The sweeper's litter bin rises on two fixed posts. On each, a square steel sleeve slides over the post. This part guides the left sleeve from the post's top end, in both level directions.

Datum: the post's top face and axis.
- Post: 80 mm square outside, corner radius 12, wall 6. Two M5 threads can be provided, 25 mm below the top in the front and rear walls.
- Sleeve: 90 mm square inside, corner radius 5. A weld bead up to 1.5 mm high may run down the middle of its left or right wall. It slides 390 mm and always surrounds the post's top.
- Both tubes vary by some tenths; each can be measured before this part is finished.

At full lift the sleeve presses with 14 kN, forward or rearward. Dusty and damp, no greasing. 120 a year.

Only 5 mm separates post and sleeve on each side, and it must slide dry, so I make a cap of acetal that sits over the post's end. At this volume, and with tubes that vary, milling from a block beats a mould: each one is cut to the measured pair.

The bore is 80.2 mm for a snug seat and the outside 89.4 mm, for 0.6 mm of play. The skirt is 50 mm long. On the post's 56 mm flat, 14 kN gives 14,000 / (56 × 50) = 5 MPa. A 6 mm roof rests on the post and sets the height, and its top edge is chamfered so the sleeve finds its way on.

Grooves 2 mm deep in the left and right faces let the weld bead pass. Two M5 countersunk screws hold the cap from front and rear, with their heads sunk below the sliding face.

CAD program (build123d, mm):

```python
"""Head bush."""

from functools import cache
from build123d import *

CLEAR = {3: 3.4, 4: 4.5, 5: 5.5, 6: 6.6, 8: 9, 10: 11, 12: 13.5}  # screw holes
X, Y, Z = Vector(1, 0, 0), Vector(0, 1, 0), Vector(0, 0, 1)
DOWN = (Align.CENTER, Align.CENTER, Align.MAX)
STEEL = "structural steel S355"
BLACK = "#161617 paint"
PIECES = {}


def listed(entry, name=None):
    """Enters the piece that a function builds in the list of pieces, under the function's name."""
    def enter(make):
        make = cache(make)
        make.piece = name or make.__name__[5:].replace("_", " ").capitalize()
        PIECES[make.piece] = entry if "bought" in entry else {"folder": make.__name__[5:], **entry}
        return make
    return enter


def made(material=STEEL, finish=BLACK, **more):
    return listed({"material": material, "finish": finish, **more})


def panel(u0, v0, u1, v1, radius=0):
    with BuildSketch() as sketch, Locations(((u0 + u1) / 2, (v0 + v1) / 2)):
        Rectangle(u1 - u0, v1 - v0)
        if radius:
            fillet(sketch.vertices(), radius)
    return sketch.sketch


def square(size, radius=0):
    return panel(-size / 2, -size / 2, size / 2, size / 2, radius)


def holes(diameter, spots, on=Plane.XY, depth=None):
    """Holes square to a plane: through all, or this deep below it."""
    with Locations(*[on.location * Pos(*spot) for spot in spots]):
        Cylinder(diameter / 2, depth or 4000, align=DOWN if depth else Align.CENTER, mode=Mode.SUBTRACT)


def facing(origin, normal, along=None):
    return Plane(origin, x_dir=along or (X if abs(Vector(normal).normalized().X) < 0.01 else Y if abs(Vector(normal).Y) < 0.01 else Z.cross(Vector(normal))), z_dir=normal)


def at(x, y, z, normal=Z, along=None):
    """The place that has the piece's z along normal, and its x along along."""
    return facing((x, y, z), normal, along).location


POST = (80, 80, 6)
SLEEVE = (100, 100, 5)
PAD_L = 50
MAST_BUSH_R, SLEEVE_BORE = SLEEVE[2] + 1, SLEEVE[0] - 2 * SLEEVE[2]
HEAD_BUSH, HEAD_BUSH_BORE, HEAD_BUSH_T, HEAD_BUSH_SINK = SLEEVE_BORE - 0.6, POST[0] + 0.2, 6, 12.2
POST_CORNER = 9.5
BEAD_RELIEF = (16, 2)
PAD_W = 74


def oblong(long, wide, radius):
    return panel(-long / 2, -wide / 2, long / 2, wide / 2, radius)


def bead_reliefs(size):
    """The middles of the grooves in both sides of a bush."""
    diameter, deep = BEAD_RELIEF
    return [(0, side * (size / 2 + diameter / 2 - deep)) for side in (-1, 1)]


def head_bush(floats):
    with BuildPart() as bush:
        extrude(Plane.XY.offset(-PAD_L) * oblong(HEAD_BUSH, PAD_W if floats else HEAD_BUSH, MAST_BUSH_R), PAD_L + HEAD_BUSH_T)
        chamfer(bush.edges().group_by(Axis.Z)[-1], 2)
        if not floats:
            holes(BEAD_RELIEF[0], bead_reliefs(HEAD_BUSH))
        extrude(square(HEAD_BUSH_BORE, POST_CORNER), -PAD_L, mode=Mode.SUBTRACT)
        for side in (-1, 1):
            with Locations(at(side * HEAD_BUSH / 2, 0, -PAD_L / 2, X * side)):
                CounterSinkHole(CLEAR[5] / 2, HEAD_BUSH_SINK / 2, 6, 90)
    return bush.part


@made("acetal (POM)", "white plastic")
def make_head_bush():
    return head_bush(False)


result = make_head_bush()
```
